- Job: hold a landing camera and the seat of a lidar on the belly skin of a small aircraft.
- The skin is flat here, 0.8 mm aluminium; the part sits on its outside.
- Datum: plate centre, with y along the row of sensors.
- Camera: centre at y = 62, case 70 × 68, 140 g. Two M4 × 8 screws at y = 20 and 104 pass through ears 3 mm thick.
- Lidar seat: a block 30 × 100, glued to the plate and centred at y = -52. With its lidar it weighs about 0.2 kg.
- A cable passes behind each sensor, at y = 62 and y = -52, through a bush for a 12 mm hole.
- Loads: 3 g, vibration, rain and stones.
- Quantity: six a year.

A 0.8 mm skin can't hold an M4 thread, and a sensor hung on it would shake. The plate supplies the thread and spreads the load over a bond of about 170 cm².

I use 5 mm 6061-T6. The M4 × 8 screws lose 3 mm in the camera's ears, which leaves 5 mm of thread, just the plate's thickness.

At 76 × 230 it carries the camera's 70 mm case and the lidar's block side by side, with a margin at both ends. The corners have a radius of 10.

The laser cuts the outline and the two 12 mm cable holes. The two screw holes are drilled and tapped, and tumbling takes off the sharp edges.

CAD program (CadQuery, mm):

```python
"""Sensor plate."""

import cadquery as cq

LEAD_HOLE = 12
SENSOR_PLATE = (76, 230, 5)
SENSOR_Y = (-62, 52)  # camera, lidar; counted against the plate's y, so the sketch turns the signs
SENSOR_SCREW = 42
SIDES = (1, -1)  # either side of the camera's centre
SENSOR_SCREWS = [SENSOR_Y[0] + k * SENSOR_SCREW for k in SIDES]  # of the camera

result = (
    cq.Workplane("XY")
    .box(*SENSOR_PLATE, centered=(True, True, False))
    .edges("|Z")
    .fillet(10)
    .faces(">Z")
    .workplane(origin=(0, 0, 0))
    .pushPoints([(0, -y) for y in SENSOR_Y])
    .hole(LEAD_HOLE)
    .faces(">Z")
    .workplane(origin=(0, 0, 0))
    .pushPoints([(0, -y) for y in SENSOR_SCREWS])
    .hole(2 * 2)  # M4
)
```
